Chips and coolant mist must be kept off the cam box behind a disc-type tool magazine, by a cover that continues the line of the round shroud in front of it, 362.5 mm in outside radius. Counted from the disc's axis, with y running to the rear, it spans 15° to 138° and y 174 to 474, stays outside the cam box's corners at radius 355, and clears a lifting lug at 90° that is 37 mm wide and reaches from y 181.5 to 217.5. A clip-on trim for 1.5 mm sheet grips its front edge, a flat wall of 361 mm radius closes its rear end, and two rubber hatches, with plugs 58 mm long in y and 16° wide, sit at 73°, y 353 and at 69°, y 437; the yearly need is 600.

This is a light cover with one curvature, so I cut it flat from 1.52 mm DC01 and roll it. The blank is about 777 × 300 mm. The inside radius of 361 mm brings the outside flush with the shroud, leaves 6 mm to the cam box's corners, and lets the rear wall fit inside. The sheet also suits the trim.

The two openings match the hatches' plugs. They leave 26 mm of sheet between them and 8 mm behind the rear one.

For the lifting lug there is a 40 mm wide notch, open to the front edge and round at its end, y 220. That gives about 1.5 mm at the sides and 2.5 mm behind. A closed hole would leave a strip only some 6 mm wide in front of the lug.

The cut edges are brushed. White powder coating follows once the wall is welded in, so that it also covers the seam.

The model, in CadQuery:

```python
"""Hood. Rolled cover over the cam box, in line with the shroud."""

import cadquery as cq

SHEET = 1.52
RIM_R = 361
EYE_Y = 200
SHROUD_R = RIM_R + SHEET
HOOD_Y0, HOOD_Y1, HOOD_FROM, HOOD_TO = 174, 474, 15, 138
HATCH_ANGLE, HATCH_W, HATCHES = 18, 70, [(73, 353), (69, 437)]
FRONT = (0, -1, 0)


def curved(r0, r1, y0, y1, start, end):
    """Sweeps a rectangle of (radius, y) round the disc's axis, from one angle to another."""
    return (
        cq.Workplane("XY")
        .moveTo(r0, y0)
        .rect(r1 - r0, y1 - y0, centered=False)
        .revolve(end - start, (0, 0, 0), FRONT)
        .rotate((0, 0, 0), FRONT, start)
    )


hood = curved(RIM_R, SHROUD_R, HOOD_Y0, HOOD_Y1, HOOD_FROM, HOOD_TO)
hood = hood.cut(
    cq.Workplane("XY", origin=(0, EYE_Y - 20, 340)).slot2D(80, 40, 90).extrude(40)
)
for angle, y in HATCHES:
    hood = hood.cut(
        curved(
            350, 370,
            y - HATCH_W / 2 + 6, y + HATCH_W / 2 - 6,
            angle - HATCH_ANGLE / 2 + 1, angle + HATCH_ANGLE / 2 - 1,
        )
    )

result = hood
```
